- A push key at the tool end of a kitchen robot, pressed with wet or gloved fingers.
- Datum: top face of the circuit board, z = 0.
- Under the key sits a small switch; the room for it is 2.3 mm high.
- A plastic bezel lies above, from z = 7.4 to 9.4, with a round-ended opening of 10.4 × 5.4 mm.
- Beside one long side a screw head stands on the board, 1.65 mm high and 2.65 mm from the key's middle. Beside the other a light ring, 3.7 mm from the middle, reaches from z = 1.5 up to the bezel.
- The key must come back by itself, and let no water or oil past the bezel.
- It is dropped onto the board before the bezel snaps on; there is no other fastening.
- Wiped daily with degreaser, air up to 40 °C.
- Four per robot, 4,000 a year.

Spring, seal and button can be one piece if it is moulded in silicone, which stays soft and withstands the cleaning.

The head is 10 × 5 mm, 0.2 mm clear of the opening all round. It stands 1.5 mm above the bezel, so a gloved finger finds it, and its upper edge is rounded to 0.7 mm.

Under the bezel a collar of 12 × 7 mm, 1.2 mm thick, keeps the key in. Its top lies at z = 7.1, 0.3 mm below the bezel, and a lip on it makes the seal.

The collar alone would not seal under a press. A small switch needs about 0.25 mm of travel and the collar goes down with the stem, so a plain collar, squeezed by 0.1 mm at rest, would open a gap of at least 0.15 mm while a wet finger is on the key. The lip runs all round, is 0.2 mm thick and leans outward to 11.4 × 6.4 mm at z = 8.0 when free. The bezel bends it by 0.6 mm, and 0.35 mm of that is left when the switch is down. The soft stem gives some 0.2 mm more at a press of 2 N, which leaves 0.15 mm. The light ring leaves no room for a longer lip. The lip makes an undercut in the mould, but silicone is soft enough to be pulled off it.

A 9 × 4 mm stem reaches down to z = 2.3, just over the switch. From there a sloping skirt, 0.55 mm thick, runs out to the board around it. The skirt carries the key, buckles under a press and pushes it back.

CAD program (build123d, mm):

```python
"""Key. z = 0 is the underside of the circuit board, 1.6 mm below the brief's datum."""

from build123d import *

BOARD = 1.6
CAP_WALL = 2
BEZEL_TOP = 11
KEY_SIZE = (10, 5)
SWITCH, KEY_WEB = 2.3, 0.55  # room for a switch under each silicone key, and its sloping web
COLLAR_GAP, LIP_BEND, LIP_WALL = 0.3, 0.6, 0.22  # from collar to bezel, how far the bezel bends the sealing lip, and the lip's wall, measured level
KEY_PROUD = 1.5

def outline(z, inset):
    with BuildSketch(Plane.XY.offset(z)) as sketch:
        SlotOverall(KEY_SIZE[0] - 2 * inset, KEY_SIZE[1] - 2 * inset)
    return sketch.sketch

stem, collar, lip = BOARD + SWITCH, BEZEL_TOP - CAP_WALL - COLLAR_GAP, BEZEL_TOP - CAP_WALL + LIP_BEND
with BuildPart() as part:
    extrude(outline(collar, -1), -1.2)  # collar under the bezel, and the lip that follows the bezel during a press
    loft([outline(collar, -0.32), outline(lip, -0.7)])
    loft([outline(collar, LIP_WALL - 0.32), outline(lip, LIP_WALL - 0.7)], mode=Mode.SUBTRACT)
    extrude(outline(collar, 0), BEZEL_TOP + KEY_PROUD - collar)  # head, inside the lip
    fillet(part.edges().group_by(Axis.Z)[-1], 0.7)
    extrude(outline(stem, 0.5), collar - stem)  # stem, and the web that springs over the switch
    loft([outline(BOARD, -0.1), outline(stem, 0.5)])
    loft([outline(BOARD, KEY_WEB - 0.1), outline(stem, KEY_WEB + 0.5)], mode=Mode.SUBTRACT)

result = part.part
```
